Design the shaft that brings 1,190 N·m at 540 rpm from a tractor's driveline to a bevel gear. Z runs along it from where the output axis crosses.

1. Driveline end: ISO 500 type 3, 20 splines, 44.45 mm, with locking groove; tip at Z 232.
2. Seal: 45 mm lip between Z 111 and 119.
3. Taper bearing cones: 45.24 mm bore, 19.8 mm wide. Back faces at Z 83 and -81, facing each other, each behind a 1 mm shim. The rear pocket's floor is at Z -104.
4. Gear: Z 38 to 82, 34-tooth spline of module 1.5 and 25°, with a 55 mm ground bore 10 mm deep at its front. A 5 mm spacer and a 55 × 2 mm retaining ring stop it there.
5. The output shaft's end comes within 29 mm of the axis; its nut spans Z ±21.
6. The driveline pushes inward with 12 kN.

We need 4,000 a year.

Torque sizes the outer end, where the standard fixes the spline. The locking groove is 37.25 mm across, so shear there is at most 1,190,000 / 10,150 = 117 MPa. That suits 42CrMo4, turned from bar, hobbed, induction hardened and ground.

The gear's spline has 22 mm of full depth. Its flank pressure is about 23 MPa. A ground land, 0.03 mm larger than the gear's bore, centres the gear better than the spline can. The spline ends 1 mm short of the gear's back face, so the shim bears on the gear and not on the shaft.

Behind the gear the shaft narrows to 50 mm, which leaves 4 mm to the output shaft's end. A solid 58 mm collar then passes the driveline's push to the rear bearing. The cone seats are ground 0.04 mm oversize, with a relief at each shoulder for the wheel. The retaining ring's groove keeps sharp corners, which is a weak spot.

The part in CadQuery (millimetres):

```python
"""Input shaft."""

from math import acos, cos, degrees, radians, sin, tan
import cadquery as cq

CONE_TIGHT = 0.04
PILOT_TIGHT = 0.03
SLIP = 0.4
LEAD_IN = 1
SHIM_T = 1
UNDERCUT, UNDERCUT_L = 0.3, 3  # grinding relief
DRILL_POINT = tan(radians(31))
IN_BORE, IN_WIDTH = 45.24, 19.8  # LM603049/LM603014
IN_LAND_D = 45  # DIN 3760
CLIP_GROOVE_D, CLIP_GROOVE_W, CLIP_T = 52, 2.15, 2  # DIN 471 55 x 2
GEAR_BACK_Z = 82
PILOT_L = 6
TAKE_UP = 1  # the gear overhangs the spline's end, so that the shim bears on it
# splines: teeth, module, angle, root_d, tip_d, thickness
PTO = PTO_TEETH, _, _, PTO_ROOT_D, PTO_TIP_D, _ = 20, 25.4 / 12, 30, 39, 44.45, 3.15  # 1-3/4 in power take-off, ISO 500 type 3
GEAR_SPLINE = GEAR_TEETH, _, _, GEAR_ROOT_D, GEAR_TIP_D, _ = 34, 1.5, 25, 47.25, 54, 2.3
COVE_R = 15
PTO_TIP_Z, PTO_CHAMFER, PTO_SPLINE_L, PTO_RUN_OUT_R, LAND_Z = 232, 7, 91, 28, 127
LOCK_Z, LOCK_D, LOCK_R = PTO_TIP_Z - 38, 37.25, 8.4  # locking groove of ISO 500 type 3
CENTRE_D, CENTRE_PILOT_D, CENTRE_DEPTH = 10, 4, 10
GEAR_FRONT_Z, GEAR_PILOT_D, GEAR_SPLINE_Z = 38, 55, 58
IN_SPACER_D = 64
IN_SPACER_L = 5
WAIST_D, WAIST_Z, REAR_COLLAR_D, REAR_COLLAR_L = 50, 21, 58, 6  # the waist clears the pinion nut
REAR_SHOULDER_Z = -80
IN_END_Z = -102
FRONT_CONE_Z = GEAR_BACK_Z + SHIM_T
FRONT_CUP_Z = FRONT_CONE_Z + IN_WIDTH
CLIP_Z = GEAR_FRONT_Z - IN_SPACER_L - CLIP_T


def turned(*corners):
    """A solid of revolution, from corners (radius, height) or (radius, height, fillet)."""
    points = [corner[:2] for corner in corners]
    section = cq.Sketch().polygon([*points, points[0]])
    for r, z, radius in (corner for corner in corners if len(corner) == 3):
        section = section.vertices(cq.selectors.NearestToPointSelector((r, z, 0))).fillet(radius).reset()
    return cq.Workplane("XZ").placeSketch(section).revolve(360, (0, 0, 0), (0, 1, 0))


def centre_hole():
    """A 60 degree centre below z = 0."""
    r = CENTRE_PILOT_D / 2
    return turned((0, 0), (CENTRE_D / 2, 0), (r, (r - CENTRE_D / 2) / tan(radians(30))),
                  (r, r * DRILL_POINT - CENTRE_DEPTH), (0, -CENTRE_DEPTH))


def spline_flank(teeth, module, angle, inner_d, outer_d, thickness):
    """Radius and half the angle of a shaft's tooth, at its foot, its pitch circle and its tip."""
    pitch_d, angle = teeth * module, radians(angle)
    slopes = [(d / 2, acos(pitch_d * cos(angle) / d)) for d in (inner_d, pitch_d, outer_d)]
    return [(r, degrees(thickness / pitch_d + tan(angle) - angle - tan(a) + a)) for r, a in slopes]


def spline_space(flank):
    """The space between a flank and its mirror image."""
    left, right = ([(r * cos(radians(half)), side * r * sin(radians(half))) for r, half in flank] for side in (1, -1))
    outline = (
        cq.Workplane()
        .moveTo(*left[0])
        .threePointArc(left[1], left[2])
        .threePointArc((flank[-1][0], 0), right[2])
        .threePointArc(right[1], right[0])
        .threePointArc((flank[0][0], 0), left[0])
        .close()
    )
    return cq.Sketch().face(outline.val())


def shaft_groove(teeth, module, angle, root_d, tip_d, thickness):
    """The section of one groove of a shaft's spline."""
    flank = spline_flank(teeth, module, angle, root_d, tip_d + SLIP, thickness)
    return spline_space([(r, 180 / teeth - half) for r, half in flank])


def all_round(groove, count, start=0):
    """Copies of a groove, evenly spaced about the z axis."""
    solid = groove.val()
    return cq.Workplane().polarArray(0, start, 360, count).eachpoint(lambda loc: solid.moved(loc))


def hobbed_grooves(spline, start, end):
    teeth = spline[0]
    groove = cq.Workplane(origin=(0, 0, start - 1)).placeSketch(shaft_groove(*spline)).extrude(end - start + 2)
    return all_round(groove, teeth, 180 / teeth)


def undercut(r, shoulder, way):
    """Corners of the grinding relief where a seat meets its shoulder."""
    return [(r - UNDERCUT, shoulder + way * (UNDERCUT_L - 1)), (r - UNDERCUT, shoulder, 0.5)]


def cove(root_d, end, land_r, land):
    """Corners of the hollow that the hob runs out in, from a spline's end up to the pilot's land."""
    r = (root_d - SLIP) / 2
    return [(r, end), (r, (end + land) / 2, COVE_R), (land_r, land)]


def input_shaft_outline():
    """Corners of the rear and of the front end, each from its end face inward."""
    seat, land, pilot = (d / 2 for d in (IN_BORE + CONE_TIGHT, IN_LAND_D, GEAR_PILOT_D + PILOT_TIGHT))
    spline, pto, collar, waist = (d / 2 for d in (GEAR_TIP_D, PTO_TIP_D, REAR_COLLAR_D, WAIST_D))
    collar_end, spline_end = REAR_SHOULDER_Z + REAR_COLLAR_L, GEAR_BACK_Z - TAKE_UP
    rear = [(seat - LEAD_IN, IN_END_Z), (seat, IN_END_Z + LEAD_IN), (seat, REAR_SHOULDER_Z - UNDERCUT_L),
            *undercut(seat, REAR_SHOULDER_Z, -1), (collar, REAR_SHOULDER_Z), (collar, collar_end), (waist, collar_end + 8),
            (waist, WAIST_Z), (pilot, WAIST_Z + 4), *reversed(cove(GEAR_ROOT_D, GEAR_SPLINE_Z, pilot, GEAR_FRONT_Z + PILOT_L)),
            (spline, GEAR_SPLINE_Z + LEAD_IN)]
    front = [(pto - PTO_CHAMFER * tan(radians(30)), PTO_TIP_Z), (pto, PTO_TIP_Z - PTO_CHAMFER), (pto, LAND_Z + 1),
             (land, LAND_Z), (land, FRONT_CUP_Z + 2), (seat, FRONT_CUP_Z + 1), (seat, spline_end + UNDERCUT_L),
             *undercut(seat, spline_end, 1), (spline, spline_end)]
    return rear, front


def pto_groove():
    section = shaft_groove(*PTO).vertices("<X").fillet(0.7).reset()
    run_out = radians(28)
    root = (
        cq.Workplane("XZ")
        .moveTo(PTO_ROOT_D / 2, PTO_TIP_Z)
        .lineTo(PTO_ROOT_D / 2, PTO_TIP_Z - PTO_SPLINE_L)
        .tangentArcPoint((PTO_RUN_OUT_R * (1 - cos(run_out)), -PTO_RUN_OUT_R * sin(run_out)))  # the hob's run-out
    )
    return cq.Workplane(origin=(0, 0, PTO_TIP_Z)).placeSketch(section).sweep(root, transition="transformed")


rear, front = input_shaft_outline()
lock_groove = cq.Solid.makeTorus(LOCK_D / 2 + LOCK_R, LOCK_R, cq.Vector(0, 0, LOCK_Z), cq.Vector(0, 0, 1))
clip_groove = (
    cq.Workplane(origin=(0, 0, CLIP_Z))
    .circle(IN_SPACER_D / 2)
    .circle(CLIP_GROOVE_D / 2)
    .extrude(CLIP_GROOVE_W)
)
shaft = (
    turned((0, IN_END_Z), *rear, *reversed(front), (0, PTO_TIP_Z))
    .cut(lock_groove)
    .cut(clip_groove)
    .cut(centre_hole().translate((0, 0, PTO_TIP_Z)))
    .cut(centre_hole().rotate((0, 0, 0), (1, 0, 0), 180).translate((0, 0, IN_END_Z)))
    .cut(hobbed_grooves(GEAR_SPLINE, GEAR_SPLINE_Z, GEAR_BACK_Z - TAKE_UP))
    .cut(all_round(pto_groove(), PTO_TEETH))
)

result = shaft
```
